Gas at about 300 °C leaves the top of a fire-tube boiler and has to be gathered under a removable cover before it enters the flue. Heights are from the top face of the boiler's 302 mm end plate. Tube ends stand 3 mm up, and the hangers of the tapes inside them reach 13 mm. The cover, 298 mm across and 2 mm thick, is drawn down by four M6 studs on a 132 mm radius. It seals on a flat glass tape of 278 mm inside and 298 mm outside diameter, 2 mm thick when squeezed. Above the cover lie 25 mm of lagging, and the cabinet's frame begins at 57 mm. One is needed for each of 300 machines a year.

There is no pressure here, only hot gas and the squeeze of four studs, so a plain ring of 1.5 mm S235 will do. It is laser-cut as a strip, rolled, welded at the seam, welded to the end plate and painted with the boiler.

An outside diameter of 290 mm puts the ring's edge near the middle of the sealing tape and 8 mm clear of the studs.

The height is 25 mm. With the sealing tape, that leaves 14 mm above the hangers for gas to cross to the flue. Ring, tape, cover and lagging add up to 54 mm, which fits under the frame with 3 mm left. A ring 30 mm high would press the lagging against the frame.

The part in FreeCAD (millimetres):

```python
"""Smoke box."""

import FreeCAD as App
import Part
from FreeCAD import Vector

FLUE_T = 1.5
SHELL_D = 290
SMOKE_H = 25

d = SHELL_D
t = FLUE_T
length = SMOKE_H

outer = Part.makeCylinder(d / 2, length)
inner = Part.makeCylinder(d / 2 - t, length)

result = outer.cut(inner)
Part.show(result)
```
